A 102 kg transformer stands on two cabinet rails, on a foot near each corner. The foot joins the vertical outer face of the frame's lower clamp to the rail.

Let the rail's top be z = 0 and the clamp's face y = 0, with y pointing away from the transformer. An M8 screw holds the foot to the clamp at z = 18; its head and washer together stand 6.4 mm high, and the washer is 18 mm across. The rail has an M10 bolt at y = 22, directly in front of the screw. The fitter tightens it from above with a socket 24 mm across. The clamp's lower edge is at z = 4 and must not touch the rail. The bay ends beyond y = 60.

Each foot carries 250 N, and the rail may support it only round the bolt. The air is dry. 2,400 a year.

A plain angle is enough: an upright against the clamp and a sole on the rail. It is laser-cut from 3 mm mild steel, folded once with a 3 mm inside radius, tumbled and zinc-plated, all without special tooling.

If the rail touches only at the bolt, the load bends the sole over at most 22.5 mm, from the bolt at the outer end of its slot to the middle of the upright. On the 30 mm width that is 250 × 22.5 / (30 × 3² / 6) = 125 MPa, little more than half the steel's yield of 235 MPa.

The sole is 34 mm long. Its slot is 11 x 14 mm with the long way along y, so an M10 bolt can sit up to 2 mm further out. The socket reaches in to y = 10, and the screw's head ends at 3 + 6.4 = 9.4 mm, so it just passes.

The upright is 32 mm high with a 9 mm hole. The screw's washer ends 3 mm above the bend's radius and so lies flat.

The model, in CadQuery:

```python
"""Foot."""

import cadquery as cq

FOOT_T = 3
FOOT_W = 30
FOOT_L = 34
FOOT_H = 32
SLOT_Y, SLOT_W, SLOT_L = 22, 11, 14  # for M10 bolts into the cabinet, with room for a socket 24 across
SCREW_Z = 18
CLEARANCE = {3: 3.4, 6: 6.6, 8: 9}

foot = (
    cq.Workplane("YZ")
    .polyline([(0, 0), (FOOT_L, 0), (FOOT_L, FOOT_T), (FOOT_T, FOOT_T), (FOOT_T, FOOT_H), (0, FOOT_H)])
    .close()
    .extrude(FOOT_W / 2, both=True)
    .edges(cq.selectors.NearestToPointSelector((0, 0, 0)))
    .fillet(2 * FOOT_T)
    .edges(cq.selectors.NearestToPointSelector((0, FOOT_T, FOOT_T)))
    .fillet(FOOT_T)
)

screw_hole = cq.Workplane("XZ").center(0, SCREW_Z).circle(CLEARANCE[8] / 2).extrude(-FOOT_T)
slot = cq.Workplane("XY").center(0, SLOT_Y).slot2D(SLOT_L, SLOT_W, 90).extrude(FOOT_T)

result = foot.cut(screw_hole).cut(slot)
```
